Lower half of the case round a drone's flight controller. Origin: centre of the case's underside.

- Circuit board: 50.5 mm square, 1.6 thick, underside at z = 4, with 3.2 mm holes at x, y = ±22.5. Solder tails stand 1 mm out below.
- Posts in the lid stop the board from above. A foam pad, 32 x 20 x 3.5 mm, goes under the board to push it up against them.
- The owner presses keys on the board with a few newtons; it must not sag noticeably.
- The lid meets the tray at z = 7 and has to be located by it. Two 2.9 x 13 mm tapping screws come down at y = ±31.5, heads at z = 15.
- The underside is stuck to a foam pad 38 mm square.
- After a crash the owner wants to see the board without opening the case.
- 5,000 a year.

Seeing the board means a clear plastic, and crashes mean a tough one: polycarbonate, moulded. The tray draws straight from its rim, with 1° draft on the walls.

It is 55 mm square with 1.5 mm walls and floor, which leaves the board 0.75 mm on each side at the rim. The foam has 2.5 mm of room and is squeezed by 1 mm, so the board can't rattle.

Four pegs enter the board's holes with about 0.2 mm of play all round and end 0.4 mm below its upper face, out of the lid's way. Round each peg a 4.4 mm post stops 0.2 mm under the board. The foam gives that much when a key is pressed, then the posts take the push.

Ears at y = ±31.5 carry the screws outside the walls. Their 5.8 mm bosses rise 3 mm above the rim and locate the lid. The pilot holes are 2.3 mm at the top and go right through, so the screws enter 8 mm deep without bottoming.

The model, in CadQuery:

```python
"""Case tray."""

import cadquery as cq

DRAFT, INSIDE_CORNER = 1, 0.6
PCB_T = 1.6
FC_HOLES = 45
FC_HOLE_D = 3.2
FC_Z = 4
CASE_W = 55
CASE_WALL = 1.5
CASE_SPLIT = 7
CASE_CORNER = 2.5
EAR_Y = 31.5
EAR_D = 8.6
EAR_BOSS_D, EAR_BOSS_H, EAR_PILOT, CASE_PLAY = 5.8, 3, 2.3, 0.2  # the tray's bosses locate the lid
CASE_POST_D = 4.4

FC_POSTS = [(x * FC_HOLES / 2, y * FC_HOLES / 2) for x in (-1, 1) for y in (-1, 1)]
EARS = [(0, -EAR_Y), (0, EAR_Y)]


def rounded_square(width, corner):
    return cq.Sketch().rect(width, width).vertices().fillet(corner)


def case_body():
    split = cq.Workplane("XY").workplane(offset=CASE_SPLIT)
    body = split.placeSketch(rounded_square(CASE_W, CASE_CORNER)).extrude(-CASE_SPLIT, taper=DRAFT)
    ears = (
        cq.Workplane("XY")
        .workplane(offset=CASE_SPLIT)
        .slot2D(2 * EAR_Y + EAR_D, EAR_D, 90)
        .extrude(-CASE_SPLIT, taper=DRAFT)
    )
    return body.union(ears)


def case_room(wall=CASE_WALL):
    return (
        cq.Workplane("XY")
        .workplane(offset=CASE_SPLIT)
        .placeSketch(rounded_square(CASE_W - 2 * wall, CASE_CORNER - wall + 0.2))
        .extrude(-(CASE_SPLIT - wall), taper=DRAFT)
        .faces("<Z")
        .edges()
        .fillet(INSIDE_CORNER)
    )


def make_case_tray():
    tray = case_body().cut(case_room())

    # stops under the board, for the keys' push
    posts = (
        cq.Workplane("XY")
        .workplane(offset=CASE_WALL)
        .pushPoints(FC_POSTS)
        .circle(CASE_POST_D / 2)
        .extrude(FC_Z - CASE_WALL - CASE_PLAY)
    )
    tray = tray.union(posts)

    # pegs in the board's holes
    for x, y in FC_POSTS:
        peg = cq.Solid.makeCone(
            FC_HOLE_D / 2 - CASE_PLAY + 0.03,
            FC_HOLE_D / 2 - CASE_PLAY - 0.04,
            FC_Z - CASE_WALL + PCB_T - 0.4,
            cq.Vector(x, y, CASE_WALL),
        )
        tray = tray.union(cq.Workplane(obj=peg))

    bosses = (
        cq.Workplane("XY")
        .workplane(offset=CASE_SPLIT)
        .pushPoints(EARS)
        .circle(EAR_BOSS_D / 2)
        .extrude(EAR_BOSS_H, taper=DRAFT)
    )
    tray = tray.union(bosses)

    for x, y in EARS:
        pilot = cq.Solid.makeCone(
            EAR_PILOT / 2 - 0.1, EAR_PILOT / 2, CASE_SPLIT + EAR_BOSS_H, cq.Vector(x, y, 0)
        )
        tray = tray.cut(cq.Workplane(obj=pilot))
    return tray


result = make_case_tray()
```
